Each pedal of a stepper swings on a fixed, sloping axle. The part wanted is the pedal's hub. Distances are along the axle from its shoulder.

- The axle's journal is 27.9 mm in diameter, and a circlip's groove begins 84.6 mm from the shoulder. Two 1 mm shims and two 2 mm bush flanges share that length with the hub, and 0.6 mm of end play must remain.
- Two nylon bushes, 36 mm outside, are pressed in from the ends, 14 mm deep. Each has a rib 2.6 mm wide and 1 mm high that must keep it from turning.
- An 8 mm crank plate is welded round the hub from 4 to 12 mm, and the pedal's arm is welded on at 40 mm. Both are cut to suit its outside.
- About 1.7 kN acts on the more loaded bush, and 110 N m passes from arm to crank.
- Made 40,000 times a year, two per machine.

Shims, flanges and end play leave 78 mm for the hub. A tube 42.4 mm outside, with a 3.2 mm wall once it is bored, has the 36 mm that the bushes need. It is sawn to length from slightly thicker stock. S235 welds well to the arm and the crank.

The torque of 110 N m gives about 14 MPa of shear in the full wall. The keyway leaves 1.9 mm, and there it is about 24 MPa.

That keyway is 3 mm wide and 1.3 mm deep, which clears the bushes' ribs. It runs the whole length, so one pass of a broach serves both ends and lines the two bushes up.

Welding on the arm and the plate pulls the tube out of round. The bore is therefore finished for the bushes after welding, with the coating kept out of it.

The part in CadQuery (millimetres):

```python
"""Sleeve. z = 0 is its end nearest the axle's shoulder, 3 mm out from that shoulder."""

import cadquery as cq

SLEEVE = (42.4, 3.2)
SLEEVE_L = 78
KEY_W = 3
KEY_H = 1


def bore_of(stock):
    return stock[0] / 2 - stock[1]


def round_tube(stock, z0, z1):
    return (
        cq.Workplane("XY", origin=(0, 0, z0))
        .circle(stock[0] / 2)
        .circle(bore_of(stock))
        .extrude(z1 - z0)
    )


keyway = cq.Workplane("XY").box(
    bore_of(SLEEVE) + KEY_H + 0.3, KEY_W, SLEEVE_L, centered=(False, True, False)
)

result = round_tube(SLEEVE, 0, SLEEVE_L).cut(keyway)
```
